Each bay guides one 0.6 kg lithium pack radially onto its plug, between drone frame plates 46 mm apart. Datums: aircraft axis, lower plate's top face, bay centre line.

- Pack body: 77 × 43 mm at radius 182, narrowing 0.5° a side to radius 75, middle at height 22.4.
- Its key: on one side, 2.6 mm proud, 2.4 mm thick, 9 mm above the middle, from radius 136 outward. Upside down, it must not reach the plug.
- Its head: lands at radius 182 on points 41 mm out, 9 mm above and below the middle.
- Its latches: barbs 13 mm high reach 47.1 mm out at radius 172.5.
- Upper plate: 2.9 mm tapping screws at radius 140, ±42.6. Lower plate: 2.4 mm holes at radius 104, ±40.4. Both plates end at radius 146.
- Front bay: two screw heads, 5.7 mm across, hang 1.65 mm below the upper plate on the centre line, at radius 104.5 and 123.5.
- Rear bay: two nuts, 5.6 mm across, stand 1.5 mm above the lower plate at radius 138, ±42.3.
- Room each side: 42 mm to radius 128, 51 mm beyond.
- A driver passes each side at radius 156, height 7, 60° to the centre line.

A pack pushed in blind needs guiding over its whole length, close to lithium cells. I mould the bay in flame-retardant PC-ABS, with a slide that draws out along the pack's path.

Four ribs follow the pack's own 0.5° taper with 0.15 mm a side, so it runs loose until it is nearly home. The last 3 mm of the mouth flare by 1 mm. One rib stands back 2.6 mm for the key. An upturned pack meets a full rib instead and stops 46 mm short of home. The ribs' outer ends take the head's push, so the contacts don't.

The bay is 82.8 mm wide over its walls at the plug's end and steps to 96 mm at the mouth, which makes room for the latches. Notches in the side walls catch the barbs, and the same openings run down to let the driver through.

Two pegs of 1.9 mm place it on the lower plate, and two cored bosses take the screws. Floor and roof are opened where the plates back them, which also clears the screw heads and nuts, so one moulding serves every bay. Beyond the plate the roof has twelve slots, 2.6 mm wide.

The part in build123d (millimetres):

```python
"""Battery bay."""

import math
from build123d import *

DRAFT = 0.5
FRAME_H = 46
PLATE_FLAT = 146
PACK_Z = 22.4
PACK_W = 77
PACK_H = 43
PACK_SEAM = 182
LATCH_R = 172.5
LATCH_W = 15
GUIDE_Z = 9
GUIDE_T = 1.2
GUIDE_PLAY = 0.15
PACK_KEY_H = 2.6
BAY_START, BAY_STEP, BAY_MOUTH, BAY_HALF, BAY_MOUTH_HALF, BAY_WALL, BAY_ROOF = 96, 128, PACK_SEAM, 41.4, 48, 2.2, 3
BAY_SILL, BAY_LEDGE, BAY_FLARE, DRIVER_WINDOW = 1.5, (28, 39.2), 1, (149, 12)
BAY_SCREWS, BAY_PEGS = [(140, 42.6), (140, -42.6)], [(104, 40.4), (104, -40.4)]
DOWN = (0, 0, -1)
EAST = (1, 0, 0)
WEST = (-1, 0, 0)
NORTH = (0, 1, 0)
SIDES = (1, -1)


def tan(degrees):
    return math.tan(math.radians(degrees))


def level(z):
    return Plane.XY.offset(z)


def underside(z):
    """A plane at that height that faces down; its y is the piece's -y."""
    return Plane((0, 0, z), x_dir=EAST, z_dir=DOWN)


def outline(plane, corners, radius=0):
    """A polygon; a corner is (x, y) or (x, y, radius)."""
    with BuildSketch(plane) as sketch:
        Polygon(*[c[:2] for c in corners], align=None)
        radii = [c[2] if len(c) > 2 else radius for c in corners]
        for r in sorted(set(radii) - {0}):
            fillet([v for v in sketch.vertices() if any(q == r and math.dist(c[:2], (v.X, v.Y)) < 1e-4 for c, q in zip(corners, radii))], r)
    return sketch.sketch


def oblongs(plane, width, height, radius=0, at=((0, 0),)):
    with BuildSketch(plane) as sketch:
        with Locations(*at):
            RectangleRounded(width, height, radius) if radius else Rectangle(width, height)
    return sketch.sketch


def facing(p, way):
    return Plane(tuple(p), z_dir=way).location


def rod(points, way, d, length, draft=0, mode=Mode.ADD):
    """Round bosses, or with Mode.SUBTRACT holes, from each point along way; draft narrows them."""
    foot = (Align.CENTER, Align.CENTER, Align.MIN)
    with Locations(*[facing(p, way) for p in points]):
        if draft:
            Cone(d / 2, max(d / 2 - length * tan(draft), 0), length, align=foot, mode=mode)
        else:
            Cylinder(d / 2, length, align=foot, mode=mode)


def bore(points, way, d, length, draft=0):
    rod(points, way, d, length, draft, Mode.SUBTRACT)


def at_z(points, z):
    return [(*p[:2], z) for p in points]


def box_corners(x0, x1, y0, y1, radius):
    return [(x0, y0, radius), (x1, y0, radius), (x1, y1, radius), (x0, y1, radius)]


def inward(x):
    return Plane((x, 0, 0), x_dir=NORTH, z_dir=WEST)


def pack_taper(x):
    """What the pack's case loses on each side between its seam and x."""
    return (PACK_SEAM - x) * tan(DRAFT)


def bay_section(x, half, more=0):
    return oblongs(inward(x), 2 * (half - BAY_WALL - pack_taper(x) + more), PACK_H + 2 * (GUIDE_PLAY - pack_taper(x) + more), 0.8, [(0, -PACK_Z)])


def bay_room():
    """The pack's way: floor, roof and four ribs follow the case's draft, and the mouth flares."""
    with BuildPart() as room:
        inner = BAY_HALF + pack_taper(BAY_STEP) - 0.2
        loft([bay_section(BAY_START, inner), bay_section(BAY_STEP + 1, inner), bay_section(BAY_STEP + 7, BAY_MOUTH_HALF), bay_section(BAY_MOUTH - 3, BAY_MOUTH_HALF),
              bay_section(BAY_MOUTH, BAY_MOUTH_HALF, BAY_FLARE)], ruled=True)
        for s in SIDES:
            for t in SIDES:  # one rib stands back for the pack's key, so an upturned pack stops 46 short
                crest = PACK_W / 2 + GUIDE_PLAY + PACK_KEY_H * (s == t == 1)
                rib = [oblongs(Plane.YZ.offset(x), 12, GUIDE_T + 2 * pack_taper(x), at=[(s * (crest - pack_taper(x) + flare + 6), PACK_Z + t * GUIDE_Z)])
                       for x, flare in ((BAY_START, 0), (BAY_MOUTH - 3, 0), (BAY_MOUTH, BAY_FLARE))]
                loft(rib, ruled=True, mode=Mode.SUBTRACT)
        bosses = [(s * (BAY_SCREWS[0][1] + 1.5), FRAME_H - 5) for s in SIDES]
        extrude(oblongs(Plane.YZ.offset(BAY_STEP), 9, 11, 2, bosses), BAY_SCREWS[0][0] + 3 - BAY_STEP, taper=1, mode=Mode.SUBTRACT)
    return room.part


def bay_windows():
    """Notches for the latches, and through them the way of a straight driver to the arms' pivot screws."""
    notch, (start, top) = LATCH_R + 0.3, DRIVER_WINDOW
    latch_top = PACK_Z + LATCH_W / 2 + 0.5
    side = [(start - 0.3, -5), (start, top), (notch - 8, top), (notch - 7.7, latch_top), (notch - 0.1, latch_top), (notch + 0.2, -5)]
    return [extrude(outline(Plane.XZ.offset(-s * (BAY_MOUTH_HALF - BAY_WALL - 0.4)), side), -s * 6, mode=Mode.PRIVATE) for s in SIDES]


roof, sill = FRAME_H - BAY_ROOF, PLATE_FLAT + 0.4
half = [(BAY_START, BAY_HALF), (BAY_STEP, BAY_HALF), (BAY_STEP + 6, BAY_MOUTH_HALF), (BAY_MOUTH, BAY_MOUTH_HALF)]
with BuildPart() as bay:
    extrude(outline(Plane.XY, [(x, -y) for x, y in half] + half[::-1]), FRAME_H, taper=DRAFT)
    floor = [(sill, BAY_HALF), (sill + 4, BAY_MOUTH_HALF), half[-1]]  # it goes on beyond the lower plate
    extrude(outline(underside(0), [(x, -y) for x, y in floor] + floor[::-1]), BAY_SILL, taper=2)
    add(bay_room(), mode=Mode.SUBTRACT)
    add(bay_windows(), mode=Mode.SUBTRACT)
    extrude(outline(Plane.XY, box_corners(BAY_START + 8, sill - 2, -BAY_LEDGE[0], BAY_LEDGE[0], 4)), 2, mode=Mode.SUBTRACT)
    for s in SIDES:
        extrude(outline(Plane.XY, box_corners(BAY_STEP + 6.5, sill - 2, *sorted((s * BAY_LEDGE[1], s * 45.3)), 0.5)), 2, mode=Mode.SUBTRACT)
    bore(at_z(BAY_SCREWS, FRAME_H), DOWN, 2.3, 9)
    for s in SIDES:  # the bosses are cored out
        extrude(outline(underside(FRAME_H), [(x, s * y) for x, y in ((131, 41.3), (137, 41.3), (137, 45.6), (135, 45.6))][::s]), 8, taper=1, mode=Mode.SUBTRACT)
    rod(at_z(BAY_PEGS, 0), DOWN, 1.9, 1.8)
    extrude(oblongs(level(roof), 32, 56, 4, [(117, 0)]), BAY_ROOF, mode=Mode.SUBTRACT)
    ribs = [(151 + 5.8 * i, y) for i in range(5) for y in (-27, 0, 27) if y or i in (0, 4)]
    extrude(oblongs(level(roof), 2.6, 23, 1, ribs), BAY_ROOF, mode=Mode.SUBTRACT)
    extrude(oblongs(underside(FRAME_H), 13, 23, 1, [(162.6, 0)]), 0.5, mode=Mode.SUBTRACT)

result = bay.part
```
